- Carries two cable glands at the back of a robot's base, so both leads come off together.
- Datum: the centre of a 76 mm round opening in the rear panel.
- Panel threads: four M3 on an 86 mm circle, the first 60° above horizontal.
- Glands: M25, with 35 mm collars outside and 30 mm hexagon nuts inside, side by side.
- Five M4 earth studs point inward; the power lead's earth ends on one.
- Neighbouring fittings leave a circle of 100 mm free.
- The glands earth the leads' screens, so the plate must conduct.
- Someone may pull on a lead.
- Dry indoor use; 1,200 a year.

A flat disc is enough: 2 mm DC01 sheet, cut by laser and zinc plated, which keeps the surface conducting under the glands and ring terminals. Steel also holds clinched studs well.

The disc is 95 mm across. That laps the 76 mm opening by 9.5 mm all round, leaves 4.5 mm from the screw centres to the edge, and stays inside the free circle.

The gland holes are 25.3 mm, 19 mm each side of the centre. At 38 mm apart the 35 mm collars clear each other by 3 mm. The five studs stand in a row 26 mm below the centre, 10 mm apart, under the gland nuts and, with their own nuts and ring terminals on, within the opening. Their holes are drilled after cutting, since a clinched stud needs a close, clean hole.

The opening sets that spacing. At 11.5 mm apart the outer two studs would stand 3.3 mm from its edge, and an M4 nut or ring terminal needs about 4 mm, so it would catch on the panel and keep the plate from seating. At 10 mm apart they have 5.2 mm there, and neighbouring terminals still clear each other by about 2 mm.

CAD program (build123d, mm):

```python
"""Gland plate."""

import math
from collections import namedtuple
from build123d import *

Holes = namedtuple("Holes", "face points d depth kind")  # into the face; kind: drilled, flat, reamed, tapped (through) or blind (tapped)
FLAT = Plane.XY.location


def facing(at, out, x=(1, 0, 0)):
    return Plane(at, x_dir=x, z_dir=out).location


def polar(r, angle):
    return r * math.cos(math.radians(angle)), r * math.sin(math.radians(angle))


def below(z, x=0, y=0):
    return facing((x, y, z), (0, 0, -1))


def ring(pcd, count, start=0):
    return [polar(pcd / 2, start + 360 * k / count) for k in range(count)]


PITCH = {2.5: 0.45, 3: 0.5, 4: 0.7, 5: 0.8, 6: 1, 8: 1.25, 9: 0.5, 10: 1}  # M9 and M10 are fine threads
CLEAR = {2.5: 2.9, 3: 3.4, 4: 4.5, 5: 5.5, 6: 6.6}
GLAND_THREAD = 25
PANEL = 2
GLAND_PLATE = 95
GLAND_SCREWS = ring(86, 4, 60)
GLANDS_AT = [(-19, 0), (19, 0)]
STUDS_AT = [(10 * k, -26) for k in (0, -2, -1, 1, 2)]  # nuts and terminals on the outer two clear the panel's opening
STUD = (4, 10)


def rods(face, points, d, z0, z1, mode=Mode.ADD):
    with Locations([face * Pos(x, y, (z0 + z1) / 2) for x, y in points]):
        Cylinder(d / 2, abs(z1 - z0), mode=mode)


def rod(face, d, z0, z1, mode=Mode.ADD):
    rods(face, [(0, 0)], d, z0, z1, mode)


def drill(*patterns):
    for holes in patterns:
        rods(holes.face, holes.points, holes.d, -holes.depth, 0, Mode.SUBTRACT)
        if holes.kind == "blind":
            rods(holes.face, holes.points, holes.d - PITCH[holes.d], -holes.depth - 3 * PITCH[holes.d], 0, Mode.SUBTRACT)


EARTH_STUDS = Holes(below(0), [(x, -y) for x, y in STUDS_AT], STUD[0], PANEL, "drilled")

with BuildPart() as plate:
    rod(FLAT, GLAND_PLATE, 0, PANEL)
    rods(FLAT, GLANDS_AT, GLAND_THREAD + 0.3, 0, PANEL, Mode.SUBTRACT)
    rods(FLAT, GLAND_SCREWS, CLEAR[3], 0, PANEL, Mode.SUBTRACT)
    drill(EARTH_STUDS)

result = plate.part
```
